- Holds down the coil spring that presses a robot's drive wheel to the floor, and backs the rubber stops of its swing arm.
- Datum: top of the 4 mm chassis plate, on the guide's axis. An M6 screw comes up through the plate.
- The arm's fork is 5 thick with its top at 29. It slides on from the side. Its slot runs from 5.75 ahead of the axis to 8.75 behind, and shifts 2.5 forward as the fork rises 23 and tilts 7°, rear end up. It also drops 15.
- The spring stands on the fork: 30 outside, 25 inside, held at a length of 80.
- Two rubber bushes, 22 × 9.5 × 8, stop the fork. One lies on the plate; the other's underside is at 53.8.
- Worst load: 170 N upward, when half the robot rests on one wheel.
- Dry, indoors. 240 a year. The deck is 177 above the plate.

Spring, bushes and screw share one axis, so this is a turned piece, in 6061 aluminium. It has three diameters.

The lower stem is 10. That passes the fork's slot through its whole swing, with 0.75 left at the tightest place at rest, and it grips the 9.5 bore of both rubber bushes. At 61.8 a shoulder steps out to 22, the width of a bush, and backs the upper one. The same 22 centres the spring with 1.5 all round.

At 109, which is the fork's 29 plus the spring's 80, a flange of 32 × 4 covers the end of the spring.

The M6 thread goes 14 deep into the foot. The weakest section is the stem round that thread, about 50 mm², so 170 N gives 3.4 MPa of plain pull. The tilted fork also bends the stem: it presses the upper bush at the rear, up to 11 off the axis, and pushes it forward with 170 × tan 7° = 21 N, 40 above the end of the thread. That makes 170 × 11 + 21 × 40 = 2710 N mm on a section modulus of 85 mm³, or 32 MPa more, about 35 in all. In temper T6 the bar yields at 240 or more. Strength isn't the issue; the slot sets the stem.

The part in FreeCAD (millimetres):

```python
"""Spring guide. Its flange holds the spring down, and its shoulder backs the buffer that stops the swing arm's fork."""

import FreeCAD as App
import Part
from FreeCAD import Vector

CHASSIS_Z = 37
CHASSIS_T = 4
FLOOR = CHASSIS_Z + CHASSIS_T
SPRING_Z = 70
SPRING_FITTED = 80
GUIDE_STEM = (10, 61.8)
GUIDE_D = 22
GUIDE_FLANGE = (32, 4)
GUIDE_THREAD = 14
PITCH = {3: 0.5, 4: 0.7, 5: 0.8, 6: 1, 8: 1.25}
TAP_DRILL = {3: 2.5, 4: 3.3, 5: 4.2, 6: 5, 8: 6.8}


def turned(outline):
    """A solid of revolution about z through (radius, z) corners."""
    points = [Vector(r, 0, z) for r, z in outline]
    profile = Part.Face(Part.makePolygon(points + points[:1]))
    return profile.revolve(Vector(0, 0, 0), Vector(0, 0, 1), 360)


def blind_thread(size, depth):
    """A tapped hole below z = 0, drilled three pitches deeper, with the drill's point."""
    core, floor = TAP_DRILL[size] / 2, depth + 3 * PITCH[size]
    return turned([(0, 0), (size / 2, 0), (size / 2, -depth), (core, -depth), (core, -floor), (0, -floor - 0.6 * core)])


GUIDE_SEAT = SPRING_Z + SPRING_FITTED - FLOOR
GUIDE_L = GUIDE_SEAT + GUIDE_FLANGE[1]
GUIDE_OUTSIDE = [(GUIDE_STEM[0] / 2 - 0.5, 0), (GUIDE_STEM[0] / 2, 0.5), (GUIDE_STEM[0] / 2, GUIDE_STEM[1]), (GUIDE_D / 2, GUIDE_STEM[1]),
                 (GUIDE_D / 2, GUIDE_SEAT), (GUIDE_FLANGE[0] / 2, GUIDE_SEAT), (GUIDE_FLANGE[0] / 2, GUIDE_L)]

guide = turned([*GUIDE_OUTSIDE, (0, GUIDE_L), (0, 0)])
thread = blind_thread(6, GUIDE_THREAD).rotated(Vector(0, 0, 0), Vector(1, 0, 0), 180)
guide = guide.cut(thread)

result = guide
Part.show(result)
```
